- This cross frame stands in a UAV's pod just behind the main landing gear and ties gear, wing and engine bay together.
- Datum: x from the centreline, z from the wing's chord plane at its leading edge. The seam of the pod's two shells is at z = -75.
- Pod inside at this station: about 97 to each side, z = -20 to -186.
- Gear cross member against the front face: M6 screws at x = ±43, z = -149.
- Wing rails end here with tenons 14 wide and 12 tall at x = ±68.5, z = -53.
- Behind it: a shelf 4 thick, top at z = -76, with 24 mm tabs at x = ±40; two upright plates 4 thick at x = ±52, with 24 mm tabs centred on z = -106.
- Ignition leads pass above the shelf; below it pass a servo lead near the middle and a 5.5 mm fuel hose at x = 22, z = -97.
- Hard landing: 960 N upwards, nearly all through this frame.
- Petrol may spill. 20 a year.

The frame takes 960 N from two screws low down and passes it up to two rail tenons. Flat birch plywood, 6 mm thick, does that, and a laser cuts outline, slots and holes in one go. Varnish keeps petrol out.

Each M6 bears on 6 × 6 mm of wood: 480 / 36 = 13 MPa, with the glued face of the cross member to help. Each tenon presses on 14 × 6 mm, under 6 MPa.

Two openings with 15 mm corners let the services through: 96 × 32 mm above the shelf for the ignition leads, 84 × 40 mm below it for the fuel hose and the servo lead. They stay inside x = ±48, so broad strips of plywood remain at the sides, where the load climbs from screw to rail. Slots are 0.2 to 0.3 mm larger than their tabs for glue. The outline stays 0.15 mm inside both shells.

The part in CadQuery (millimetres):

```python
"""Rear frame, drawn lying flat: Y here is the brief's z, and the thickness is centred on Z = 0."""

from math import cos, radians, sin, sqrt, tan
import cadquery as cq

BOND = 0.15  # glue line
SEAM_Z, POD_WALL, POD_DRAFT = -75, 1.5, 3
POD_ROWS = [  # y, half width, height over the seam, depth under it, fullness of the top
    (-550, 0, 0, 0, 2.1),
    (-541, 26, 20, 28, 2.1),
    (-516, 51, 40, 55, 2.1),
    (-477, 74, 59, 82, 2.1),
    (-417, 95, 78, 111, 2.1),
    (-325, 117, 94, 145, 2.1),
    (-240, 128, 99, 165, 2.2),
    (-150, 131, 94, 174, 2.3),
    (-60, 128, 79, 171, 2.5),
    (0, 124, 65, 164, 2.7),
    (60, 118, 56, 153, 2.9),
    (130, 111, 55, 137, 3.0),
    (190, 104, 56, 122, 3.0),
    (270, 94, 57, 104, 3.0),
    (350, 82, 57, 87, 3.0),
]
BELLY_FULLNESS = 2.3
NOSE_Y = POD_ROWS[0][0]
FRAME_T = 6
TRAY_T = 4
SHELF_Z = -76
TAB_W, TAB_PLAY = 24, 0.2
SHELF_TABS = (-40, 40)
CHEEK_X = 52
CHEEK_TAB_Z = -106
SADDLE_W, SADDLE_H, SADDLE_Z = 14, 16, -53
STRAP_X = 72.5
BOW_Y = 210
CROSS_MEMBER = (100, 40, 58)
CROSS_BOLT = (43, -149)
GEAR_FRAME_Y = (BOW_Y - (CROSS_MEMBER[1] + FRAME_T) / 2, BOW_Y + (CROSS_MEMBER[1] + FRAME_T) / 2)


def spline(knots, values):
    """The natural cubic through the values, as a function."""
    n = len(knots)
    bend, rest = [0.0] * n, [0.0] * n
    for i in range(1, n - 1):
        before, after = knots[i] - knots[i - 1], knots[i + 1] - knots[i]
        pivot = before * bend[i - 1] + 2 * (before + after)
        bend[i] = -after / pivot
        rest[i] = (6 * ((values[i + 1] - values[i]) / after - (values[i] - values[i - 1]) / before) - before * rest[i - 1]) / pivot
    for i in range(n - 2, -1, -1):
        bend[i] = bend[i] * bend[i + 1] + rest[i]

    def value(u):
        i = min(max(sum(k <= u for k in knots) - 1, 0), n - 2)
        step = knots[i + 1] - knots[i]
        b = (u - knots[i]) / step
        a = 1 - b
        return a * values[i] + b * values[i + 1] + ((a**3 - a) * bend[i] + (b**3 - b) * bend[i + 1]) * step**2 / 6

    return value


POD_LINES = [spline([sqrt(row[0] - NOSE_Y) for row in POD_ROWS], [row[k] for row in POD_ROWS]) for k in (1, 2, 3, 4)]


def pod_surface(run, turn, side):
    """A point of the cover (side 1) or hull (-1), run squared behind the nose and turn degrees round from the left seam."""
    half, height, depth, fullness = (line(run) for line in POD_LINES)
    high, n = (height, fullness) if side > 0 else (depth, BELLY_FULLNESS)
    c, s = cos(radians(turn)), sin(radians(turn))
    reach = (abs(c) ** n + abs(s) ** n) ** (-1 / n)
    rise = high * reach * s
    return cq.Vector((half - rise * tan(radians(POD_DRAFT))) * reach * c, NOSE_Y + run**2, SEAM_Z + side * rise)


def pod_normal(run, turn, side):
    along = pod_surface(run + 0.01, turn, side) - pod_surface(run - 0.01, turn, side)
    around = pod_surface(run, turn + 0.05, side) - pod_surface(run, turn - 0.05, side)
    return (along.cross(around) * side).normalized()


def pod_point(y, turn, side, inset=0.0):
    """The point at station y that lies inset under the outside."""
    station = y
    for _ in range(4):
        run = sqrt(station - NOSE_Y)
        found = pod_surface(run, turn, side) - pod_normal(run, turn, side) * inset
        station += y - found.y
    return cq.Vector(found.x, y, SEAM_Z if turn in (0, 180) else found.z)


POD_TURNS = [180 * k / 24 for k in range(25)]


def frame_outline(y, thickness, margin=0.0):
    """The inside of the pod round a frame, in x and z."""
    centre = cq.Vector(0, y, SEAM_Z)
    halves = {}
    for side in (1, -1):
        faces = [[pod_point(y + d * thickness / 2, t, side, POD_WALL + BOND + margin) for d in (-1, 1)] for t in POD_TURNS]
        halves[side] = [(p.x, p.z) for p in (min(two, key=lambda p: (p - centre).Length) for two in faces)]
    top = halves[1]
    belly = [top[0], *halves[-1][1:-1], top[-1]]
    return cq.Workplane("XY", origin=(0, 0, -thickness / 2)).spline(top).spline(belly[::-1]).close()


result = (
    frame_outline(GEAR_FRAME_Y[1], FRAME_T)
    .pushPoints([(x, SHELF_Z - TRAY_T / 2) for x in SHELF_TABS])
    .rect(TAB_W + TAB_PLAY, TRAY_T + 0.3)
    .pushPoints([(STRAP_X - 4, SADDLE_Z), (4 - STRAP_X, SADDLE_Z)])
    .rect(SADDLE_W + TAB_PLAY, SADDLE_H - 4 + TAB_PLAY)
    .pushPoints([(CHEEK_X, CHEEK_TAB_Z), (-CHEEK_X, CHEEK_TAB_Z)])
    .rect(TRAY_T + 0.3, TAB_W + TAB_PLAY)
    .pushPoints([(s * CROSS_BOLT[0], CROSS_BOLT[1]) for s in (1, -1)])
    .circle(6.2 / 2)
    .extrude(FRAME_T)
)
for z, width, height in ((-50, 96, 32), (-111, 84, 40)):  # leads above the shelf, the fuel line below
    window = cq.Workplane("XY").box(width, height, FRAME_T).edges("|Z").fillet(15)
    result = result.cut(window.translate((0, z, 0)))
```
